On each side of a pallet robot a rocking arm joins the drive wheel to the front castor. 300 a year. Distances in mm: ahead of the wheel's axle, and above the ground.

- Pivot: a 36 mm steel boss, welded in, at 320 ahead, 165 up.
- Wheel hub: a 72 mm spigot at 0, 100 up, with four M8 screws on a 68 mm square.
- Castor: a welded pad 88 long and 9.5 thick, underside 128 up, centred 465 ahead and 15 outboard of the arm. The castor trails 38 any way round.
- Spring seat, welded to the side at 130 ahead, 108 to 115 up; 0.94 kN down.
- Buffers end the swing at 2° each way. Their faces are 168 up at 10 ahead, and 163 up at 490 ahead.
- A cross wall at 223 to 228 ahead has a slot 20 wide, open to 164 up.
- Loads: 1.7 kN on the castor, 1.4 kN on the wheel.

Twist decides the thickness. With the castor trailing sideways, its 1.7 kN acts 15 + 38 = 53 mm from the arm's plane, so the nose carries 90 N m of torsion. Just behind the pad the arm is 44 mm high. In 9.53 mm S355 that gives about 77 MPa of shear; 6.35 mm plate would see some 167 MPa and leave little for shocks.

A single laser-cut flat serves both sides of the robot. The pad is let into a step under the nose, so it can be welded along its top and down its rear edge.

The top edge runs at 157 mm. There it meets both buffers at 2°, and it passes the cross wall's slot at full swing. Over the pivot it rises to 195 mm, to keep metal round the 36.3 mm hole.

At the wheel the plate is 114 mm high round a 72.3 mm hole, with 9 mm holes for the hub's screws.

CAD program (CadQuery, mm):

```python
"""Bogie arm. The castor's pad is let into its nose, and welded on both sides, along its top and down its rear edge, as the swivelling castor twists the nose.

Drawn flat: x = 0 is the wheel's axle and ahead is -x, y is the height above the ground, and the thickness lies along z.
"""

import math
import cadquery as cq

THICK = 6.35
HEAVY = 9.53
CLEAR = {3: 3.4, 4: 4.5, 5: 5.5, 6: 6.6, 8: 9}  # ISO 273 clearance holes
SKIN = 3.4
RAIL_FLOOR = 305
WHEEL_D = 200
AXLE_Z = WHEEL_D / 2
CASTOR_Y = 465
CASTOR_H = 128
CASTOR_PLATE = (100, 85, 6)
BOGIE_TOP = 157
BOGIE_CREST = 30
BOGIE_BELLY = 170
PIVOT_Y = -320
PIVOT_Z = 165
CASTOR_PAD = (CASTOR_PLATE[0] + 4, CASTOR_PLATE[1] + 3)
BOSS_D = 36
HOUSING_SPIGOT = 72
WHEEL_MOTOR = dict(size=80, flange=82, pitch=68, screw=8, pilot=60, nose=4, gear=95, motor=95, brake=30, encoder=20, shaft=19, ratio=12)
TRACK_Z = 153
ARM_L = 400
ROLLER_D = 36
BEAM_T = THICK
BEAM_Z = RAIL_FLOOR - SKIN - BEAM_T
LOW_Z, HIGH_Z = TRACK_Z + ROLLER_D / 2, BEAM_Z - ROLLER_D / 2
PIN_Y = math.sqrt(ARM_L**2 - (HIGH_Z - LOW_Z) ** 2) / 2
BAR_T = 60
BULKHEAD_Y = PIN_Y + BAR_T / 2
SIDES = (1, -1)  # both ways from a middle


seat, heel, radius = CASTOR_H + HEAVY, CASTOR_PAD[1] / 2 - CASTOR_Y, BOGIE_TOP - AXLE_Z
wheel_end = (
    cq.Workplane("XY", origin=(0, AXLE_Z, 0))
    .rect(2 * radius, 2 * radius)
    .extrude(HEAVY)
    .edges("|Z")
    .fillet(40)
)
arm = (
    cq.Workplane("XY")
    .polyline([(0, BOGIE_TOP), (-BULKHEAD_Y - 15, BOGIE_TOP), *[(PIVOT_Y + side * BOGIE_CREST, PIVOT_Z + BOGIE_CREST) for side in SIDES], (-CASTOR_Y - 5, BOGIE_TOP),
               (-CASTOR_Y - 40, BOGIE_TOP), (-CASTOR_Y - 40, seat), (heel, seat), (heel, CASTOR_H), (-CASTOR_Y + 95, 114), (-BOGIE_BELLY, AXLE_Z - radius), (0, AXLE_Z - radius)])
    .close()
    .extrude(HEAVY)
    .union(wheel_end)
    .pushPoints([(PIVOT_Y, PIVOT_Z)])
    .circle(BOSS_D / 2 + 0.15)
    .cutBlind(HEAVY)
    .center(0, AXLE_Z)
    .circle(HOUSING_SPIGOT / 2 + 0.15)
    .cutBlind(HEAVY)
    .rarray(WHEEL_MOTOR["pitch"], WHEEL_MOTOR["pitch"], 2, 2)
    .circle(CLEAR[8] / 2)
    .cutBlind(HEAVY)
)

result = arm
```
